We need the arm that turns the feed screw of a table-top pellet press; 50 N of hand force must give at least 8 N m. Measure backward from the shoulder on the screw's tail.

The shoulder is 15.9 mm across. Behind it the tail is a hexagon, 13.9 mm across flats at the shoulder, with its corners turned to 15.9 mm there, narrowing 2 degrees a side over 18 mm. An M6 thumb screw with a 19 mm collar holds the crank on, and must press on the crank, not on the tail.

At the other end a steel axle carries a turning grip. Its knurled shank, 9.06 mm across, is pressed in 8 mm; a 6.9 mm neck follows, and its end is riveted 13 mm from the face where it enters. The grip runs against that face.

A hopper stands 15 mm in front of the shoulder. For storage the handle's axis may lie up to 250 mm from the screw's. Rated load is 100 N, 39 mm out along the grip. Volume is 20,000 a year.

A radius of 183 mm turns 50 N into 9.2 N m; a longer arm would load its root more. I die cast the crank in aluminium A380 with its hexagon socket at final size. The socket is 14 mm across flats at its mouth, and its 2 degree taper is also the casting draft, so no broach is needed.

The ball-shaped hub is 29 mm across and 20 mm long. It stands 2 mm past the tail, and the thumb screw pulls it against the shoulder.

The arm narrows from 16.5 to 9 mm and is 6.5 mm thick, with a rib in front and a fluted ridge behind. At the hub the rated load gives 100 N x 168 mm = 16.8 N m. On a section modulus of about 320 mm3 that is 53 MPa. The load also sits 39 + 6.5 = 45.5 mm behind the arm's middle and twists it with 4.55 N m, which adds about 20 MPa of shear. Together that is sqrt(53² + 3 x 20²) = 63 MPa, against a yield of 160. A 1.8 mm blend eases the joint.

The eye is 13 mm long, drilled 9 mm for the pressed shank and 7 mm for the neck. Its back stays flat for the grip.

The model, in CadQuery:

```python
"""Crank."""

import cadquery as cq
from math import cos, radians, sin, tan

DRAFT = 1.5
DRIVE_TAPER = 2  # degrees a side, on the tail and in the crank's socket, which is cast to size
CRANK_R, HUB_D, HUB_L, CRANK_BLEND = 183, 29, 20, 1.8
SOCKET, SOCKET_CORNER = 14, 0.5  # hexagon socket, across flats at its mouth
EYE_D, EYE_L = 18, 13
EYE_BORE, EYE_SEAT_D, EYE_SEAT_L = 7, 9, 8  # the axle's full shank is knurled and pressed into the seat
CRANK_W, CRANK_END_W, CRANK_T = 16.5, 9, 6.5
CRANK_DRAFT = 5, 4  # mean lean of the arm's sides, toward its front and its back
RIDGE_H = 2.5  # the arm's back is a ridge with 45 degree flanks
CRANK_RIB = [(0, 5.5, 4.5, 1.5, 2.5), (148, 4, 0.2, 0.1, 0.1)]
CRANK_FLUTE = [(0, 5.5, 4.2, 2.4, 1.5), (160, 2, 0.2, 0.1, 0.1)]  # it cores the ridge out behind the rib


def taper(length, degrees=DRAFT):
    return length * tan(radians(degrees))


def ball(d, length):
    return cq.Workplane().sphere(d / 2).intersect(cq.Workplane().box(d + 1, d + 1, length))


def rib_section(face, x, width, height, tip_r, foot_r):
    """The rib points to -z, and its rounded feet run out at the level of the face."""
    base = width / 2
    half = [(base + foot_r, face + 1), (base + foot_r, face), (base, face), (base - taper(height, 4), face - height)]
    feet = cq.selectors.BoxSelector((-base - 0.01, face - 0.01, -1), (base + 0.01, face + 0.01, 1))
    return (
        cq.Sketch()
        .polygon([*half, *[(-y, z) for y, z in half[::-1]], half[0]])
        .vertices(feet)
        .fillet(foot_r)
        .reset()
        .vertices("<Y")
        .fillet(tip_r)
        .reset()
        .moved(cq.Location((0, 0, x)))
    )


def arm_section(x, width):
    """The sides are crowned, for draft from the parting."""
    t, edge = CRANK_T / 2, width / 2
    front, back = (edge - taper(t, degrees) for degrees in CRANK_DRAFT)
    # halfway points of the crowns, which leave the parting square to it
    front_z, back_z = (t / 2 / cos(radians(degrees)) for degrees in CRANK_DRAFT)
    front_y = edge - taper(front_z, CRANK_DRAFT[0] / 2)
    back_y = edge - taper(back_z, CRANK_DRAFT[1] / 2)
    return (
        cq.Sketch()
        .arc((edge, 0.0), (back_y, back_z), (back, t))
        .segment((back, t), (back - RIDGE_H, t + RIDGE_H))
        .segment((back - RIDGE_H, t + RIDGE_H), (RIDGE_H - back, t + RIDGE_H))
        .segment((RIDGE_H - back, t + RIDGE_H), (-back, t))
        .arc((-back, t), (-back_y, back_z), (-edge, 0.0))
        .arc((-edge, 0.0), (-front_y, -front_z), (-front, -t))
        .segment((-front, -t), (front, -t))
        .arc((front, -t), (front_y, -front_z), (edge, 0.0))
        .assemble()
        .vertices("not(<X or >X)")
        .fillet(1)
        .reset()
        .moved(cq.Location((0, 0, x)))
    )


def loft(*sections, plane="YZ"):
    return cq.Workplane(plane).placeSketch(*sections).loft()


def crank_outside():
    """The hub's middle is at the origin, 10 mm behind the screw's shoulder, and z runs backward.

    The arm lies along +x, and the die parts at z = 0.
    """
    t = CRANK_T / 2
    crank = (
        loft(arm_section(0, CRANK_W), arm_section(CRANK_R, CRANK_END_W))
        .union(loft(*[rib_section(-t, *row) for row in CRANK_RIB]))
        .cut(loft(*[rib_section(t + RIDGE_H, *row) for row in CRANK_FLUTE]))
        .union(ball(HUB_D, HUB_L).rotate((0, 0, 0), (0, 0, 1), 180))
        .union(ball(EYE_D, EYE_L).translate((CRANK_R, 0, 0)))
    )
    for start, end in ((HUB_D / 3, HUB_D), (CRANK_R - EYE_D, CRANK_R - EYE_D / 3)):
        crank = crank.edges("%BSPLINE").filter(lambda e: start <= e.Center().x <= end).fillet(CRANK_BLEND)
    rims = (-HUB_L / 2, -EYE_L / 2, HUB_L / 2)  # the eye's back stays flat for the grip
    return (
        crank.edges("%CIRCLE")
        .filter(lambda e: any(abs(e.Center().z - z) < 0.001 for z in rims))
        .fillet(2)
    )


def socket_section(z):
    r = (SOCKET / 2 - taper(z, DRIVE_TAPER)) / cos(radians(30))
    corners = [(r * cos(radians(a)), r * sin(radians(a))) for a in range(0, 360, 60)]
    return (
        cq.Sketch()
        .polygon([*corners, corners[0]])
        .vertices()
        .fillet(SOCKET_CORNER)
        .reset()
        .moved(cq.Location((0, 0, z - HUB_L / 2)))
    )


def eye_seat(neck, shank):
    """The cone that a drill leaves at the foot of the eye's seat, between two diameters; z = 0 is the eye's back."""
    return [(d / 2, -EYE_SEAT_L - taper((EYE_SEAT_D - d) / 2, 31)) for d in (neck, shank)]


eye_hole = (
    cq.Workplane("XZ", origin=(CRANK_R, 0, EYE_L / 2))
    .polyline([(0, -EYE_L), (EYE_BORE / 2, -EYE_L), *eye_seat(EYE_BORE, EYE_SEAT_D), (EYE_SEAT_D / 2, 0), (0, 0)])
    .close()
    .revolve(360, (0, 0, 0), (0, 1, 0))
)

result = crank_outside().cut(loft(socket_section(0), socket_section(HUB_L), plane="XY")).cut(eye_hole)
```
